A small air cylinder rocks through 21° on a journal at each side, and this part is that journal. Distances run outward from the cylinder's centre plane. The cylinder has a 12 mm counterbore with its floor at 20.7 mm and its mouth at 22.2 mm. A bracket cheek and its collar, bored 12.2 mm, lie between 24.5 and 30 mm and must stay free to turn however hard the joint is tightened. The collar's bore has a 0.3 mm chamfer at each end. An M8 screw with a 12.7 mm washer comes in from outside, through this part into the cylinder. Each side carries 362 N. The journal is greased but open to chips, and 20,000 are used a year.

The screw has to clamp something solid, or it would pinch the bracket. So the bush stands on the counterbore's floor and is 10.9 mm long, which puts the inside of its 1.4 mm flange at 30.2 mm. The bracket keeps 0.2 mm of end play at any torque.

The journal is 11.96 mm: a close fit in the 12 mm counterbore and 0.24 mm loose in the bracket. The collar's two chamfers leave 4.9 mm of bearing length. Pressure is only 362 / (11.96 × 4.9) = 6.2 MPa, so dirt decides the wear, and I case harden and grind the journal and phosphate it to hold grease.

A 14.5 mm flange covers the washer. The bore is 8.2 mm for the screw. A 0.3 mm fillet relieves the flange root and clears the collar's chamfer, and 0.3 mm chamfers lead in the bush and the screw. The shape is upset and pierced cold from 16MnCr5.

CAD program (build123d, mm):

```python
"""Trunnion bush. It goes in from outside, through the cheek into the cylinder's counterbore. The screw clamps it, and the cheek stays free under its flange.

z = 0 is the flange's outer face, 31.6 mm from the cylinder's centre plane, and z runs inward.
"""

from build123d import *

BRACKET_W = 54
COLLAR_L = 3
SIDE_PLAY = 0.2
EDGE = 0.3  # chamfers on the bush's inner end and at the mouth of its bore
TRUNNION_PILOT_D, TRUNNION_PILOT_END = 12, 20.7  # a counterbore locates the bush and takes the thrust
TRUNNION_BUSH_D, TRUNNION_BUSH_BORE = TRUNNION_PILOT_D - 0.04, 8.2
TRUNNION_FLANGE_D, TRUNNION_FLANGE, TRUNNION_ROOT_R = 14.5, 1.4, 0.3
TRUNNION_BUSH_L = BRACKET_W / 2 + COLLAR_L + SIDE_PLAY + TRUNNION_FLANGE - TRUNNION_PILOT_END

with BuildPart() as bush:
    Cylinder(TRUNNION_FLANGE_D / 2, TRUNNION_FLANGE, align=(Align.CENTER, Align.CENTER, Align.MIN))
    Cylinder(TRUNNION_BUSH_D / 2, TRUNNION_BUSH_L, align=(Align.CENTER, Align.CENTER, Align.MIN))
    fillet(bush.edges().filter_by(GeomType.CIRCLE).group_by(Axis.Z)[1].sort_by(SortBy.RADIUS)[0], TRUNNION_ROOT_R)
    Hole(TRUNNION_BUSH_BORE / 2)
    ends = bush.edges().filter_by(GeomType.CIRCLE).group_by(Axis.Z)
    chamfer([ends[-1].sort_by(SortBy.RADIUS)[-1], ends[0].sort_by(SortBy.RADIUS)[0]], EDGE)

result = bush.part
```
